Our encoder rides on the end of a motor's shaft, on its own bearings. Something must keep its body from turning, yet let it follow the shaft, which grows by about 0.1 mm along its axis as the motor warms and runs out slightly.

From the shaft's axis: the encoder's front face has two M3 threads on a 46 mm circle, above and below. The motor's bracket has two M3 threads on a 98 mm circle, left and right, in a flat ring from 90 to 106.6 mm across. Inside that ring there is a recess 3.7 mm deep. The encoder's 15 mm hub passes through the middle, and its seat on the shaft puts the encoder's front face 0.3 mm behind the ring's face.

The fitter must be able to turn the encoder 6° each way to set its zero. The load is only the drag of the encoder's bearings. 2,000 a year.

A flat spring is stiff in its own plane, which keeps the encoder from turning, and soft across it, which lets it follow the shaft's growth and wobble. It is laser cut from hard 301 strip, 0.3 mm thick, and needs no bending.

The encoder screws to a cross-bar 88 mm long. From near the bar's ends, 40 mm from the axis, two arms 5 mm wide run a quarter turn round to the ears on the bracket. Each arm is 63 mm long, so 0.1 mm of shaft growth loads the encoder's bearings with far less than 1 N. Sideways run-out lies in the stiff plane, where the arms must bend edgewise: each 0.01 mm of it loads the bearings with up to about 10 N. Ball bearings for a 15 mm hub are rated for some 1,000 N, so they carry that. The arms stay within 85 mm across and the bar within 88 mm, over the recess, and are free to move.

Only the ears lie on the bracket's ring. Their slots are 3.4 mm wide and curve round the axis, for 6° of setting each way. A 26 mm hole clears the hub.

CAD program (CadQuery, mm):

```python
"""Wing spring. Two curved arms keep the encoder from turning, and let it follow the shaft's growth and run-out."""

import math
import cadquery as cq

WING_T = 0.3
WING_PCD = 98
WING_BODY_PCD = 46
WING_HOLE = 3.4
WING_RING, WING_ARC_D, WING_ARM_W, WING_EAR_W = (26, 36), 80, 5, 8
WING_SETTING = 6  # degrees each way, to set the encoder's zero


def polar(radius, degrees):
    return radius * math.cos(math.radians(degrees)), radius * math.sin(math.radians(degrees))


def bolt_circle(pcd, count, first):
    return [polar(pcd / 2, first + 360 * k / count) for k in range(count)]


def arc_slot(radius, start, end, width):
    """A round-ended slot along an arc about the origin, as thick as the spring."""
    inner, outer = radius - width / 2, radius + width / 2
    middle = (start + end) / 2
    tip_radius = math.hypot(radius, width / 2)
    tip_angle = math.degrees(math.atan2(width / 2, radius))
    return (
        cq.Workplane("XY")
        .moveTo(*polar(outer, start))
        .threePointArc(polar(outer, middle), polar(outer, end))
        .threePointArc(polar(tip_radius, end + tip_angle), polar(inner, end))
        .threePointArc(polar(inner, middle), polar(inner, start))
        .threePointArc(polar(tip_radius, start - tip_angle), polar(outer, start))
        .close()
        .extrude(WING_T)
    )


arm = arc_slot(WING_ARC_D / 2, 0, 90, WING_ARM_W)
ear = arc_slot(WING_PCD / 2, -WING_SETTING, WING_SETTING, WING_EAR_W)
ear_slot = arc_slot(WING_PCD / 2, -WING_SETTING, WING_SETTING, WING_HOLE)

# neck between the arm and its ear
neck = (
    cq.Workplane("XY")
    .moveTo(WING_PCD / 2, WING_EAR_W / 2)
    .lineTo(WING_ARC_D / 2, WING_EAR_W / 2)
    .threePointArc((WING_ARC_D / 2 - WING_EAR_W / 2, 0), (WING_ARC_D / 2, -WING_EAR_W / 2))
    .lineTo(WING_PCD / 2, -WING_EAR_W / 2)
    .close()
    .extrude(WING_T)
)
wing = neck.union(ear).union(arm).cut(ear_slot)

spring = (
    cq.Workplane("XY")
    .circle(WING_RING[1] / 2)
    .extrude(WING_T)
    .union(cq.Workplane("XY").slot2D(WING_ARC_D + WING_EAR_W, WING_EAR_W, 90).extrude(WING_T))
    .union(wing)
    .union(wing.rotate((0, 0, 0), (0, 0, 1), 180))
    .faces(">Z")
    .workplane(origin=(0, 0, 0))
    .hole(WING_RING[0])
    .pushPoints(bolt_circle(WING_BODY_PCD, 2, 90))
    .hole(WING_HOLE)
)

result = spring
```
